To change colour, an operator lifts a hopper's lid straight up with both hands, together with the powder pumps on it; allow 15 kg in all. The handle sits on a square post, 50 × 50 mm, whose top is 32 mm above the lid. From the post's centre, pump fittings begin 153 mm to the left and right, a filler plug 69 mm in front and a rubber bellows 115 mm behind. Hands may be gloved and dusty, and need at least 90 mm of length on each side of the post. The post is a closed tube once the handle is on, so its air must be able to escape if it is heated. The handle is wiped clean with the lid; 200 a year.

Both hands lift from below, one on each side of the post. The handle is therefore a wide channel laid on the post: 270 mm long, 110 mm wide, with its two long sides folded up by 36 mm. It overhangs the post by 110 mm at each end, more than the 90 mm asked, and the post's height leaves 32 mm for the fingers. It ends 18 mm short of the pump fittings and 14 mm short of the filler plug.

The folded sides make 2 mm sheet stiff. Half the load, 74 N at the very end, gives 74 × 110 / 1,440 = about 6 MPa beside the post.

The material is stainless 304, laser cut and bent twice, then welded to the post and passivated. A 6 mm hole in the middle lets hot air out of the post during welding. Left open, it would take in passivating acid and later powder, which no cloth reaches and which could spoil the next colour. So a snap-in EPDM plug for a 6 mm hole in 2 mm sheet must close it once the weld is cold, before passivating; it is pulled out before the post is ever heated again. The plug is a piece of its own, asked of the designer of the lid's assembly. The model doesn't have this plug yet.

CAD program (FreeCAD, mm):

```python
"""Lid handle."""

import FreeCAD as App
import Part
from FreeCAD import Vector

UNIT_T = 2
HANDLE = (270, 110, 36)


def rounded_block(length, width, bottom, top, r):
    """A block centred on x and y, with its two long bottom edges rounded."""
    block = Part.makeBox(length, width, top - bottom, Vector(-length / 2, -width / 2, bottom))
    edges = [
        e for e in block.Edges
        if abs(e.CenterOfMass.x) < 0.01 and abs(e.CenterOfMass.z - bottom) < 0.01
        and e.BoundBox.XLength > length / 2
    ]
    return block.makeFillet(r, edges)


length, w, h = HANDLE
outer = rounded_block(length, w, 0, h, 2 * UNIT_T)
inner = rounded_block(length, w - 2 * UNIT_T, UNIT_T, h, UNIT_T)
handle = outer.cut(inner)
handle = handle.cut(Part.makeCylinder(6 / 2, UNIT_T))  # vents the post during welding; a snap-in plug must then close it

result = handle
Part.show(result)
```
